A reel of welding wire on a robot needs a cover against spatter and dust. The rear half of its drum exists; design the front half, which operators take off at each reel change.

Datum: the seam between the halves, on the drum's axis. The rear half ends there in a flat lip of 170 mm radius. In front of the seam the reel, 300 mm across, reaches to 59 mm, and the screw head on its axis to 77.5 mm. The wire leaves on a tangent, 7.5 mm in front of the seam, crossing the wall at 216°, seen from the front. Two catches will sit on the side wall, at 0° and 180°, 38 to 52 mm from the seam and 52 mm wide. They can't centre the lid.

The live wire must stay insulated. The drum turns with the robot at up to 210°/s. 400 a year.

A shell 346 mm across would need a large injection mould, which 400 a year can't carry. Vacuum forming from ABS sheet needs one simple tool, and ABS insulates the live wire.

The lid is 86 mm deep and 2.3 mm thick, in its side wall 2.5 mm. Its side wall leans by 3°, so that it leaves the tool, and still clears the reel by about 11 mm at the front. The face has a round panel, 144 mm across and sunk 1.5 mm, which stiffens it. It stays 4.4 mm off the screw head.

At the seam the wall turns outward into a flat rim and then into a skirt, 2 mm high, with 0.5 mm of play round the lip. This centres the lid. The side wall is left smooth where the catches sit. A notch, 36 mm wide and 24 mm deep from the seam, lets the wire out. It is trimmed after forming.

The model, in build123d:

```python
"""Drum lid. It lies on its face: the seam is on z = 86, the front is toward -z, and angles seen from the front are negative here."""

import math
from dataclasses import dataclass
from build123d import *

Z = Vector(0, 0, 1)
STOCK = 3
ADD = Mode.ADD
CUT = Mode.SUBTRACT


def spot(axis, level, u=0, v=0):
    """The point (u, v) of the plane across an axis. X: u, v = y, z. Y: x, z. Z: x, y."""
    return Vector(level, u, v) if axis.X else Vector(u, level, v) if axis.Y else Vector(u, v, level)


def polar(r, angle, centre=(0, 0)):
    return centre[0] + r * math.cos(math.radians(angle)), centre[1] + r * math.sin(math.radians(angle))


def oblong(u0, u1, v0, v1, r=0):
    return [(u0, v0, r), (u1, v0, r), (u1, v1, r), (u0, v1, r)]


def turned(corners, angle):
    """The same outline, turned about its origin."""
    return [(*polar(c[1], angle + 90, polar(c[0], angle)), *c[2:]) for c in corners]


def bends(corners):
    """For each corner (u, v, radius): its point, the directions in and out, the angle that it turns and its radius."""
    points = [Vector(*c[:2]) for c in corners]
    for k, c in enumerate(corners):
        way_in, way_out = (points[k] - points[k - 1]).normalized(), (points[(k + 1) % len(points)] - points[k]).normalized()
        yield points[k], way_in, way_out, math.atan2(way_in.cross(way_out).Z, way_in.dot(way_out)), c[2] if len(c) > 2 else 0


def spans(corners):
    """The lines (start, end) and arcs (start, middle, end, signed radius) of an outline."""
    rounds = []
    for point, way_in, way_out, angle, r in bends(corners):
        back, bulge = r * abs(math.tan(angle / 2)), r / math.cos(angle / 2) - r
        middle = point + (way_out - way_in).normalized() * bulge if r else point
        rounds.append((point - way_in * back, middle, point + way_out * back, math.copysign(r, angle)))
    for this, following in zip(rounds, rounds[1:] + rounds[:1]):
        if this[3]:
            yield this
        if (following[0] - this[2]).length > 1e-5:
            yield this[2], following[0]


def sketch(corners, place):
    """The face inside an outline; place(u, v) says where it lies."""
    runs = [[place(p.X, p.Y) for p in span[:3]] for span in spans(corners)]
    return Face(Wire([Edge.make_line(*run) if len(run) == 2 else Edge.make_three_point_arc(*run) for run in runs]))


def across(axis, level, corners):
    return sketch(corners, lambda u, v: spot(axis, level, u, v))


def turn(axis, profile, centre=(0, 0), mode=ADD):
    """Revolves a profile of corners (radius, level, fillet) about an axis through centre."""
    face = sketch(profile, lambda r, h: spot(axis, h, centre[0], centre[1] + r))
    revolve(face, Axis(spot(axis, 0, *centre), axis), mode=mode)


def cut(*features):
    """Takes holes, seats and flats out of the part."""
    for feature in features:
        add(feature, mode=CUT)


@dataclass(frozen=True)
class Flat:
    """A milled face at a level along the axis of up; all within its outline goes, to the height over."""
    up: Vector
    level: float
    outline: list
    over: float = 2 * STOCK

    def milled(self):
        return Solid.extrude(across(self.up, self.level, self.outline), self.up * self.over)


LID_R = 167
LIP_R = 170
SHELL_T = 2.6
SHELL_DEPTHS = (62, 86)
SHELL_DRAFT = 3
SKIRT_R = LIP_R + 0.5
SKIRT_HIGH = 2
SHELL_FLOOR = 2.6
DRAWN_T = 2.3
NOTCH, NOTCH_ANGLE = oblong(150, 184, -18, 18, 7), 216
LID_NOTCH = Flat(Z, SHELL_DEPTHS[1] - 24, turned(NOTCH, -NOTCH_ANGLE), 28)


def shell_wall(r, below):
    """The radius of a shell, below the seam at which it has r."""
    return r - below * math.tan(math.radians(SHELL_DRAFT))


def shell_inside(r, depth, bend):
    """The inside of a drum shell, from its floor on z = SHELL_FLOOR up to the seam."""
    return [(0, SHELL_FLOOR), (shell_wall(r - SHELL_T, depth - SHELL_FLOOR), SHELL_FLOOR, 6), (r - SHELL_T, depth, bend + SHELL_T)]


def shell_outside(r, depth, bend, floor, lip):
    under, outer = SHELL_FLOOR - floor, r - SHELL_T + DRAWN_T
    return [(outer, depth - lip, bend), (shell_wall(outer, depth - SHELL_FLOOR), under, 6 + DRAWN_T), (0, under)]


LID_PANEL_R, LID_PANEL_SUNK = 72, 1.5  # the round panel in the lid's face
LID_PANEL = [(0, LID_PANEL_SUNK), (LID_PANEL_R - 4, LID_PANEL_SUNK, 6), (LID_PANEL_R, 0, 6)]
LID_INSIDE = [*((r, z + SHELL_FLOOR, *bend) for r, z, *bend in LID_PANEL), *shell_inside(LID_R, SHELL_DEPTHS[1], 1.4)[1:],
    (SKIRT_R, SHELL_DEPTHS[1], 0.4), (SKIRT_R + 0.1, SHELL_DEPTHS[1] + SKIRT_HIGH)]

depth, rim = SHELL_DEPTHS[1], SKIRT_R + DRAWN_T
with BuildPart() as shell:
    turn(Z, [*LID_INSIDE, (rim, depth + SKIRT_HIGH), (rim, depth - DRAWN_T, 2.7), *shell_outside(LID_R + 0.1, depth, 2.8, DRAWN_T, DRAWN_T)[:-1],
        *((max(r - 0.7, 0), z + SHELL_FLOOR - DRAWN_T, *bend) for r, z, *bend in LID_PANEL[::-1])])
    cut(LID_NOTCH.milled())

result = shell.part
```
